A robot arm stands on a pedestal: a flat top plate on four equal posts. You have the post.

The posts stand at ±120 mm in both directions from the arm's vertical axis. Each goes from the deck's top, 340 mm above ground, to the plate's underside at 682 mm. The plate is 340 mm square, and no post may stand out beyond it. The arm's cables rise through the middle, where a 170 mm circle must stay free.

At peak the arm twists the pedestal with 2,000 N·m and tips it with 2,800 N·m. Its gripper works 1.86 m from the axis, and bending of the posts may move it by 0.5 mm at most. Once joined, the whole frame passes through an oven at about 200 °C. Yearly need: 320.

Stiffness decides this post, not strength. The twist puts 2,000 / (4 × 0.17 m) = 2.9 kN sideways on each post, which bends in an S between its two welded ends.

Square tube of 80 x 80 x 8 mm in S235, 342 mm long, moves 0.023 mm at its top. At the gripper that becomes about 0.3 mm. A 40 x 4 tube has about a sixteenth of the stiffness and would give about 4 mm. With the arm over a corner, the tipping moment adds only 2,800 / 0.34 m = 8.2 kN along a post, or about 3.6 MPa.

Stock tube needs one square saw cut at each end. The outer faces reach 160 mm from the axis, inside the plate's edge at 170. Welding leaves only a screw hole in the plate above, and over two of the posts a dowel hole as well, which may be plugged for coating, so an 8 mm hole, 30 mm above the lower end, lets the air out when the frame is baked.

The part in FreeCAD (millimetres):

```python
"""Pedestal post. z = 0 is its lower end, on the deck's top; x = y = 0 is the post's own axis, not the arm's."""

import FreeCAD as App
import Part
from FreeCAD import Vector

J1_Z = 705
DECK_TOP = 340
VENT = 8
PEDESTAL_T = 23
PEDESTAL_POST = 80
PEDESTAL_WALL = 8


def rounded_bar(side, radius, height):
    bar = Part.makeBox(side, side, height, Vector(-side / 2, -side / 2, 0))
    corners = [e for e in bar.Edges if e.BoundBox.ZLength > height / 2]
    return bar.makeFillet(radius, corners)


def box_tube(side, wall, height):
    outer = rounded_bar(side, 1.5 * wall, height)
    inner = rounded_bar(side - 2 * wall, 0.5 * wall, height)
    return outer.cut(inner)


z0 = DECK_TOP
z1 = J1_Z - PEDESTAL_T
side = PEDESTAL_POST
wall = PEDESTAL_WALL

post = box_tube(side, wall, z1 - z0)
vent = Part.makeCylinder(VENT / 2, side, Vector(0, 0, 30), Vector(1, 0, 0))

result = post.cut(vent)
Part.show(result)
```
